This plate closes one end of a satellite's battery and ties together everything that holds the cells. Measure heights from the deck it stands on, widths from the pack's centreline.

- Cells fill 60 mm to each side, up to 126 mm, and need 4 mm more for a sponge strip.
- Two hold-down bars, 16 mm wide, rest on the plate's top with an M6 screw each, 30 mm to each side.
- Two M6 screws come up through the deck, 45 mm to each side.
- Side walls of 12 mm laminate, centred at 66.2 mm, end in tenons 32 mm high at a height of 65 mm, which need support sideways.
- M5 tie rods run at 75.7 mm, at heights of 20 and 110 mm.

The plate's inner face is 136 mm from the pack's middle, with 3 mm of slide. The deck is a disc of 350 mm, and nothing may overhang it. At 20 g the cells press with 2,030 N, lengthwise or through the walls. Annual quantity: 32.

Screws enter this plate from above and below, into its edges. That settles the thickness: 12.7 mm leaves 3.3 mm of metal to each side of an M6 thread. The threads are 14 mm deep and tapped in a jig.

Strength then comes easily. With 2,030 N spread over the cells and held at the tie rods, the moment is about 46,000 N mm on a section modulus of 3,500 mm³, or 13 MPa. Aluminium 6061-T6 plate, routed to outline, is enough.

The plate is 130 mm high, which puts the bars 4 mm above the cells for their sponge. At 165 mm wide it takes the tie rods, and its outer corners stay on the deck even when it has slid out 3 mm.

Each side wall gets a round-ended slot, 12.4 mm wide and straight for 32 mm, so the square tenon fits a hole that a round cutter can make. Four 5.5 mm holes take the tie rods. The plate stays bare.

The model, in FreeCAD:

```python
"""End plate. x across the pack, y up."""

import FreeCAD as App
import Part
from FreeCAD import Vector

PITCH = {3: 0.5, 4: 0.7, 5: 0.8, 6: 1, 8: 1.25, 10: 1, 12: 1, 16: 1.5, 24: 1.5, 30: 1.5}  # fine threads from M10 up
CLEAR = {3: 3.4, 4: 4.5, 5: 5.5, 6: 6.6, 8: 9, 10: 10.5}
CELL = (24, 60, 125)
SPONGE_SET = 4
FLOOR_T = 1
SIDE_T = 12
SIDE_PLAY = 0.2
TENON_H = 32
TENON_Z = 65
END_H = FLOOR_T + CELL[2] + SPONGE_SET
END_T = 12.7
END_W = 165
END_FOOT_Y = 45
TIE_ROD_Z = (20, 110)
SIDE_WALL_Y = CELL[1] + SIDE_PLAY + SIDE_T / 2
TIE_ROD_Y = SIDE_WALL_Y + SIDE_T / 2 + 3.5
UPRIGHT = App.Rotation(Vector(1, 0, 0), 90)


def blind_thread(m, depth):
    """A blind tapped hole below z = 0, drilled three pitches deeper."""
    core, drilled = (m - PITCH[m]) / 2, depth + 3 * PITCH[m]
    down = Vector(0, 0, -1)
    thread = Part.makeCylinder(m / 2, depth, Vector(0, 0, 0), down)
    drill = Part.makeCylinder(core, drilled - depth, Vector(0, 0, -depth), down)
    tip = Part.makeCone(core, 0, 0.6 * core, Vector(0, 0, -drilled), down)
    return thread.fuse(drill).fuse(tip)


def tapped(places, m, depth):
    hole = blind_thread(m, depth)
    return [hole.transformed(place.toMatrix()) for place in places]


def drilled(places, d):
    return [Part.makeCylinder(d / 2, 2 * END_T, Vector(x, y, -END_T)) for x, y in places]


def slot(x, y, length, width):
    """An upright slot through the plate, length between the arc centres."""
    r, low, high = width / 2, y - length / 2, y + length / 2
    a, b = Vector(x + r, low, -END_T), Vector(x + r, high, -END_T)
    c, d = Vector(x - r, high, -END_T), Vector(x - r, low, -END_T)
    wire = Part.Wire([
        Part.LineSegment(a, b).toShape(),
        Part.Arc(b, Vector(x, high + r, -END_T), c).toShape(),
        Part.LineSegment(c, d).toShape(),
        Part.Arc(d, Vector(x, low - r, -END_T), a).toShape(),
    ])
    return Part.Face(wire).extrude(Vector(0, 0, 2 * END_T))


plate = Part.makeBox(END_W, END_H, END_T, Vector(-END_W / 2, 0, -END_T / 2))
cuts = [slot(way * SIDE_WALL_Y, TENON_Z, TENON_H, SIDE_T + 2 * SIDE_PLAY) for way in (-1, 1)]
cuts += drilled([(way * TIE_ROD_Y, z) for way in (-1, 1) for z in TIE_ROD_Z], CLEAR[5])
cuts += tapped([App.Placement(Vector(way * END_FOOT_Y, 0, 0), UPRIGHT) for way in (-1, 1)], 6, 14)
cuts += tapped([App.Placement(Vector(way * CELL[1] / 2, END_H, 0), UPRIGHT.inverted()) for way in (-1, 1)], 6, 14)
for tool in cuts:
    plate = plate.cut(tool)

result = plate.removeSplitter()
Part.show(result)
```
